A robot's hand has a small depth camera that must see what lies between the fingertips. This part holds it on the flat front of the palm, 29 mm in front of the tool axis. Heights are measured down from the palm's top: the palm has two M3 threads at 36 mm, 24 apart, the lead enters it through a 6 mm hole at 47, the palm's wall ends at 66, and the fingertips end at 197 on the tool axis. Under the wall the knuckle block goes on, flush with it down to 71 and 26 mm in front of the tool axis from there to 92. The camera is 36 mm wide, 34 deep and 22 high, weighs 40 g, and has two M3 threads in its top, 6 mm deep, 20 apart and 8 in front of its middle. Its lead leaves the top 1.5 mm from the back edge. The hand reaches among bags and cups, so the lead must not show and nothing may catch. Make 200 a year.

The camera has to look past the palm and inward. I seat it 50.5 mm in front of the tool axis and 68 mm down, tilted by 20°. Its line of sight then crosses the tool axis 207 mm down, just beyond the fingertips, so it sees an object before the fingers close. The camera's lower back edge clears the knuckle block by 1 mm.

The mount is a wedge as wide as the camera, 36 mm, that slopes from its flange out to the camera's front edge, so that things slide over it. A square top on the flange would stand 4 mm off the palm and catch, so its edge has a 3 mm bevel, which leaves a 1 mm step. A cap head on the camera's screws, 3 mm high, would stand 0.9 mm out of the slope, so these screws have button heads, which stay 0.9 mm under it. Printing suits a tilted solid like this at 200 a year; it is ABS, filled and painted white.

Two M3 screws hold a 4 mm flange to the palm; their heads stand on its face, so they are button heads too, round and only 1.7 mm high. Two more go down through driver holes into the camera, which is fitted first; the holes are 6.5 mm wide, so that the 5.7 mm heads still pass when they are painted. A groove 6 mm wide and 9 deep in the back takes the lead from the camera up to the palm's hole. If it were as deep right up to its top, at 44 mm, it would break through the slope and show the lead in a hole 6 mm wide and 3 long. So the groove's top slants with the slope, from 4 mm deep at 44 to 9 deep at 48, which leaves a wall of 1.5 mm over the lead.

The model, in build123d:

```python
"""Hand camera mount."""

from build123d import *

PALM = (114, 58, 66)
HAND_CAMERA, HAND_CAMERA_AT, HAND_CAMERA_TILT, MOUNT_SCREW = (36, 34, 22), (-50.5, -68), 20, (12, -36)
CLEARANCE = {2: 2.4, 2.5: 2.9, 3: 3.4, 4: 4.5, 5: 5.5, 6: 6.6, 8: 9}
DOWN = (Align.CENTER, Align.CENTER, Align.MAX)
Y = Vector(0, 1, 0)
SIDES = (1, -1)


def facing(origin, normal, x_dir=None):
    """A place whose +z is the normal."""
    return Plane(origin=origin, x_dir=x_dir, z_dir=normal).location


def within(place, places):
    return [place * p for p in places]


def holes(places, d, depth):
    """Holes that start at each place and run along its -z."""
    with Locations(*places):
        Cylinder(d / 2, depth, align=DOWN, mode=Mode.SUBTRACT)


def outline(plane, points):
    """A closed sketch through corners (u, v) or (u, v, radius)."""
    with BuildSketch(plane) as sketch:
        area = sum(a[0] * b[1] - b[0] * a[1] for a, b in zip(points, [*points[1:], points[0]]))
        Polygon(*[p[:2] for p in (points if area > 0 else points[::-1])], align=None)
        for u, v, *radius in points:
            if radius:
                fillet(sketch.vertices().sort_by_distance((u, v, 0))[0], radius[0])
    return sketch.sketch


HAND_CAMERA_PLACE = Pos(0, *HAND_CAMERA_AT) * Rot(HAND_CAMERA_TILT, 0, 0)
MOUNT_CABLE_Z = -47
MOUNT_SCREWS = [facing((s * MOUNT_SCREW[0], -PALM[1] / 2, MOUNT_SCREW[1]), -Y) for s in SIDES]


def hand_camera_screws(z):
    return within(HAND_CAMERA_PLACE, [Pos(s * 10, -8, z) for s in SIDES])


width, depth, _ = HAND_CAMERA
wall = -PALM[1] / 2
low, nose, brow = ((HAND_CAMERA_PLACE * Pos(0, y, z)).position for y, z in ((depth / 2, 0), (-depth / 2, 0), (-depth / 2, 4)))
with BuildPart() as mount:
    # The flange's top edge is bevelled, so that nothing catches on it
    extrude(outline(Plane.YZ, [(wall, MOUNT_SCREW[1] + 6), (wall - 1, MOUNT_SCREW[1] + 6), (wall - 4, MOUNT_SCREW[1] + 3), (wall - 4, MOUNT_SCREW[1] - 6), (brow.Y, brow.Z), (nose.Y, nose.Z), (low.Y, low.Z), (wall, low.Z)]), width / 2, both=True)
    holes(within(Pos(0, -4, 0), MOUNT_SCREWS), CLEARANCE[3], 4)
    holes(hand_camera_screws(4), CLEARANCE[3], 4)
    holes(hand_camera_screws(24), 6.5, 20)  # for button heads, which stay under the slope
    # The camera's lead: the groove's top slants with the slope, which covers it
    extrude(outline(Plane.YZ, [(wall, MOUNT_CABLE_Z + 3), (wall - 4, MOUNT_CABLE_Z + 3), (wall - 9, MOUNT_CABLE_Z - 1), (wall - 9, low.Z - 8), (wall, low.Z - 8)]), 3, both=True, mode=Mode.SUBTRACT)

result = mount.part
```
